- Turning front plate of a robot joint: carries the next module, closes the gear's grease space. Depths run rearward from its front face.
- Next module: 79 H7 collar, seating on the face outside 71 mm diameter; sixteen radial M3 screws, 22.5° apart, at depth 3.5.
- Gear: flat ring at depth 9 with a 54 mm register bore and sixteen M3 screws on a 62 mm circle, put in from the front. Their angle is free; heads may not stand proud.
- Centre tube: 21 mm end, from depth 2; its 34.6 mm flange, 3 thick, seats at depth 3.5 with four M2 screws on a 29 mm circle. A 35 mm seal, 4 wide, follows at 6.5.
- Wires pass through the tube's 19 mm bore.
- Loads: 107 N m about the axis; 375 N sideways, 475 mm ahead. M3 screws: 2 N m, about 3.7 kN each.
- The zero position must be marked.
- 1,500 a year.

The screws decide the alloy. Each M3 head presses 3.7 kN on about 14.7 mm², or 250 MPa, close to the yield of 6061, so I take 7075-T6. Friction then carries the drive easily: 107 N m at 31 mm radius over sixteen screws is 216 N each.

It is turned from both sides, drilled from the face and tapped round the rim in an indexing jig. The face screws sit in counterbores 6 wide and 3 deep, half a pitch away from the rim threads. In line they would collide, since the counterbores reach out to radius 34 and the 6 mm threads reach in to 33.5.

A 1.5 mm spigot centres the flange in the gear. Just inside the face screws, a groove 0.75 deep takes a 1 mm O-ring, so grease can't reach the screw holes. The back is bored 35 for both tube flange and seal. A 2.5 mm blind hole midway between two rim threads marks zero.

CAD program (CadQuery, mm):

```python
"""Output flange."""

import math
import cadquery as cq

BORE_D = 19
EDGE = 0.3
LEAD_IN = 0.5
PILOT_PLAY = 0.03
PITCH = {2: 0.4, 2.5: 0.45, 3: 0.5, 4: 0.7}
CLEARANCE = {2: 2.4, 2.5: 2.9, 3: 3.4}
FLANGE_D, FLANGE_T, FACE_D, FACE_STEP = 79, 9, 75, 0.5
RECESS_D, RECESS_DEPTH, MOUTH = 52, 0.5, 1
FACE_SCREWS, FACE_CIRCLE, FACE_ANGLE, FACE_SINK_D, FACE_SINK = 16, 62, 11.25, 6, 3
RIM_HOLES, RIM_HOLE_AT, RIM_THREAD = 16, 3.5, 6
MARK_ANGLE, MARK_D, MARK_DEPTH = 213.75, 2.5, 2.5
TUBE_SCREWS, TUBE_CIRCLE = 4, 29
SPIGOT_D, SPIGOT_END = 54, 10.5
FLANGE_ORING = (55, 1)  # keeps the grease from the face screws
TUBE_D = 21
TUBE_AT = 2
TUBE_FLANGE_AT = 3.5
BORE_SEAL = (25, 35, 4)
FACE_GROOVE = (1.6, 0.75)


FLANGE = [
    (BORE_D, RECESS_DEPTH, MOUTH), (RECESS_D - 2 * RECESS_DEPTH, RECESS_DEPTH), (RECESS_D, 0), (FACE_D, 0),
    (FACE_D + 2 * FACE_STEP, FACE_STEP), (FLANGE_D - PILOT_PLAY, FACE_STEP, LEAD_IN), (FLANGE_D - PILOT_PLAY, FLANGE_T, EDGE),
    (SPIGOT_D - PILOT_PLAY, FLANGE_T), (SPIGOT_D - PILOT_PLAY, SPIGOT_END, EDGE), (BORE_SEAL[1], SPIGOT_END, LEAD_IN),
    (BORE_SEAL[1], TUBE_FLANGE_AT), (TUBE_D, TUBE_FLANGE_AT, EDGE), (TUBE_D, TUBE_AT - 0.1), (BORE_D, TUBE_AT - 0.1)]


def corners(section):
    """A half section as (radius, z) points, with its chamfers cut."""
    spots = [(c[0] / 2, c[1]) for c in section]
    points = []
    for k, spot in enumerate(spots):
        if len(section[k]) == 2:
            points.append(spot)
            continue
        for other in (spots[k - 1], spots[(k + 1) % len(spots)]):
            share = section[k][2] / math.dist(spot, other)
            points.append(tuple(a + (b - a) * share for a, b in zip(spot, other)))
    return points


def turned(section):
    """The half section, revolved about the z axis."""
    return cq.Workplane("XZ").polyline(corners(section)).close().revolve(360, (0, 0, 0), (0, 1, 0))


def face_groove(oring, z):
    width, depth = FACE_GROOVE
    bore, outside = sum(oring) - width, sum(oring) + width
    return turned([(bore, z), (outside, z), (outside, z + depth), (bore, z + depth)])


def drill_depth(size, thread):
    """Depth of the tapping hole's full diameter under a thread."""
    return thread + 2 * PITCH[size]


def tapped(size, thread):
    """A blind tapped hole that goes down from z = 0."""
    core, deep = size - PITCH[size], drill_depth(size, thread)
    return turned([(0, 0), (size, 0), (size, -thread), (core, -thread), (core, -deep), (0, -deep - 0.3 * core)])


def drilled(diameter, depth):
    """A blind hole with its drill's point, down from z = 0."""
    return turned([(0, 0), (diameter, 0), (diameter, -depth), (0, -depth - 0.3 * diameter)])


def radially(tool, r, angle, z):
    """The tool on a round face, with its z pointing outward."""
    return (
        tool.rotate((0, 0, 0), (0, 1, 0), 90)
        .translate((r, 0, z))
        .rotate((0, 0, 0), (0, 0, 1), angle)
    )


RIM_ANGLES = [k * 360 / RIM_HOLES for k in range(RIM_HOLES)]
FRONT = cq.Plane(origin=(0, 0, 0), xDir=(1, 0, 0), normal=(0, 0, -1))

flange = turned(FLANGE).cut(face_groove(FLANGE_ORING, FLANGE_T - FACE_GROOVE[1]))
flange = (
    flange.copyWorkplane(cq.Workplane(FRONT))
    .polarArray(FACE_CIRCLE / 2, FACE_ANGLE, 360, FACE_SCREWS)
    .cboreHole(CLEARANCE[3], FACE_SINK_D, FACE_SINK)
)
flange = (
    flange.copyWorkplane(cq.Workplane("XY", origin=(0, 0, SPIGOT_END)))
    .polarArray(TUBE_CIRCLE / 2, 0, 360, TUBE_SCREWS)
    .hole(2)
)

rim_hole = tapped(3, RIM_THREAD)
for angle in RIM_ANGLES:
    flange = flange.cut(radially(rim_hole, FLANGE_D / 2, angle, RIM_HOLE_AT))
flange = flange.cut(radially(drilled(MARK_D, MARK_DEPTH), FLANGE_D / 2, MARK_ANGLE, RIM_HOLE_AT))

result = flange
```
